Background: in a folding tripod lamp, this arm links a central slider to a leg's knee, and its outer end carries the foot. Datum: the rivet at the slider, measured along the arm.

- Rivet: 3 mm, 24 mm from the lamp's axis. The slider's body has a 10 mm radius.
- The slider's ear is 4.5 mm wide and 6 mm deep, centred on the rivet, and stays level. It reaches inward to the body and 26 mm outward.
- Knee: a 4 mm stud at 132 mm, between slats 17.6 mm apart with 0.8 mm washers.
- Foot: seats at 171 mm, with a 13 mm flange and a 5.9 × 16 mm stud.
- Open, the arm slopes down at 21° and must stop positively against the ear, bearing 115 N (2.53 N m).
- Folded, it hangs just past vertical.
- Indoor use; 4,500 a year.

The ear must lie inside the arm, so the arm is a 16 × 16 mm bar of acacia with a 5 mm kerf. Sixteen millimetres also fills the space between the knee washers.

Near the rivet the kerf runs through the full height, because the ear turns from lengthwise to crosswise as the arm folds. Beyond 18 mm it runs out in a ramp cut at 21°. The ramp comes up flat under the ear and stops the stand. Contact is 7.9 × 4.5 mm, so 115 N presses with about 3 MPa.

The cheeks are 5.5 mm each. Together they see 2,530 / 469 = 5.4 MPa at most.

The head ends 9 mm past the rivet. Its corners swing at 12 mm, which leaves 2 mm to the slider's body. The outer end has a 6 mm hole, 18 mm deep, which gives the foot's stud room for glue. The arm is sawn, milled and drilled with the grain lengthwise.

The model, in FreeCAD:

```python
"""Arm. Along x from its rivet. The kerf runs out in a ramp, which comes up flat under the slider's ear and stops the open stand."""

import FreeCAD as App
import Part
from FreeCAD import Vector

ARM_PITCH = 132
ARM_SLOPE = 21
ARM_H, ARM_W, ARM_HEAD, ARM_TAIL, ARM_NOSE_R = 16, 16, 9, 39, 3
WOOD_EDGE_R, BOLT_HOLE = 1.5, 4.5
KERF, KERF_END = 5, 18
FOOT_HOLE = 6
FOOT_STUD_L = 16
SPIDER_T = 6
EAR_OUT = 26
RIVET_HOLE = 3.2

X, Y = Vector(1, 0, 0), Vector(0, 1, 0)


def edges_along(shape, axis):
    return [
        e
        for e in shape.Edges
        if abs(e.tangentAt(e.FirstParameter).dot(axis)) > 0.999
    ]


end = ARM_PITCH + ARM_TAIL
side = Part.makeBox(2 * end, 2 * ARM_W, ARM_H, Vector(-end, -ARM_W, -ARM_H / 2))
side = side.makeFillet(ARM_NOSE_R, edges_along(side, Y))

ramp = Part.makeBox(
    4 * EAR_OUT, KERF, ARM_H, Vector(-2 * EAR_OUT, -KERF / 2, -SPIDER_T / 2)
)
ramp.rotate(Vector(0, 0, 0), Y, -ARM_SLOPE)

rivet_hole = Part.makeCylinder(RIVET_HOLE / 2, 2 * ARM_W, Vector(0, -ARM_W, 0), Y)
bolt_hole = Part.makeCylinder(
    BOLT_HOLE / 2, 2 * ARM_W, Vector(ARM_PITCH, -ARM_W, 0), Y
)
kerf = Part.makeBox(
    2 * KERF_END, KERF, ARM_H, Vector(-KERF_END, -KERF / 2, -ARM_H / 2)
)
foot_hole = Part.makeCylinder(
    FOOT_HOLE / 2, FOOT_STUD_L + 2, Vector(end, 0, 0), Vector(-1, 0, 0)
)

arm = Part.makeBox(
    ARM_HEAD + end, ARM_W, ARM_H, Vector(-ARM_HEAD, -ARM_W / 2, -ARM_H / 2)
)
arm = arm.makeFillet(WOOD_EDGE_R, edges_along(arm, X))
arm = arm.common(side)
for tool in (kerf, ramp, rivet_hole, bolt_hole, foot_hole):
    arm = arm.cut(tool)

result = arm.removeSplitter()
Part.show(result)
```
